- Stiffens the carriage of a lift that raises 500 kg, and takes the push of two lifting links.
- Datum: the carriage's underside at its middle; x along the robot, z up, mm.
- Link pins at x ±110, z -24: 16 mm screws in flanged bushes of 18 outside diameter, 12 long. Pins on both sides of the carriage must line up.
- Cross ribs, 36 deep, meet the part's ends at x ±147.
- With the lift down, crank hubs of radius 27 come up to z -44 beneath it, at x 54 and -166.
- Each pin carries 1.3 kN upward in work, and 3.75 kN either way if the drive runs onto a stop.
- 400 a year.

Seats for 12 mm bushes want plate of about that thickness, so the rib is cut by laser from 12.7 mm S235 and welded on edge under the carriage. There it works as a beam and as a bearing block at once.

Round each pin it is 40 deep. That leaves 7 below the bush, which is loaded when the drive pulls the plate down onto its lower stop: 3,750 / (2 × 7 × 12.7) = 21 MPa in shear. In normal lifting the links push upward, into the deeper side.

Between the pins the depth falls to 26, which leaves 18 over the front crank's hub instead of 4. The ends are 36 deep to match the cross ribs, so the weld runs the full height.

The outline is symmetrical, so the rib fits either way round. Welding would pull separately finished seats out of line, so all are bored in line and reamed together afterwards, before zinc plating. Holes cut at the finished 18 would leave nothing to bore, so the laser cuts them at 16, which leaves 1 all round.

The part in build123d (millimetres):

```python
"""Carriage rib, drawn lying flat: y here is the brief's z, and the thickness runs along z."""

import math
from build123d import *

T_WALL = 12.7
BOTH = (-1, 1)
LIFT_X = 110
RIB_H = 40
RIB_PIN = 24
CROSS_RIB_X = 147
CROSS_RIB_H = 36
EYE_BUSH = 18
SEAT_STOCK = 1  # left all round each seat, to be bored and reamed in line after welding


def rounded(corners):
    """A face through corners (x, y) or (x, y, radius)."""
    points, spans = [Vector(c[0], c[1]) for c in corners], []
    for k, corner in enumerate(corners):
        p, r = points[k], corner[2] if len(corner) > 2 else 0
        a, b = (points[k - 1] - p).normalized(), (points[(k + 1) % len(points)] - p).normalized()
        half = math.acos(max(-1, min(1, a.dot(b)))) / 2
        spans.append((p + a * (r / math.tan(half)), p + (a + b).normalized() * (r / math.sin(half) - r), p + b * (r / math.tan(half))) if r else (p,))
    edges = []
    for here, after in zip(spans, spans[1:] + spans[:1]):
        edges += [Edge.make_three_point_arc(*here)] if len(here) == 3 else []
        edges += [Edge.make_line(here[-1], after[0])] if (after[0] - here[-1]).length > 1e-6 else []
    face = Face(Wire(edges))
    return face if face.normal_at().Z > 0 else -face


def pierce(spots, d):
    with Locations(*spots):
        Circle(d / 2, mode=Mode.SUBTRACT)


with BuildPart() as rib:
    with BuildSketch():
        half = [(CROSS_RIB_X, 0, 0), (CROSS_RIB_X, -CROSS_RIB_H, 0), (LIFT_X + 20, -RIB_H, 15), (LIFT_X - 20, -RIB_H, 15), (60, -26, 15)]
        add(rounded(half + [(-x, y, r) for x, y, r in half[::-1]]))
        pierce([(s * LIFT_X, -RIB_PIN) for s in BOTH], EYE_BUSH - 2 * SEAT_STOCK)
    extrude(amount=T_WALL)

result = rib.part
```
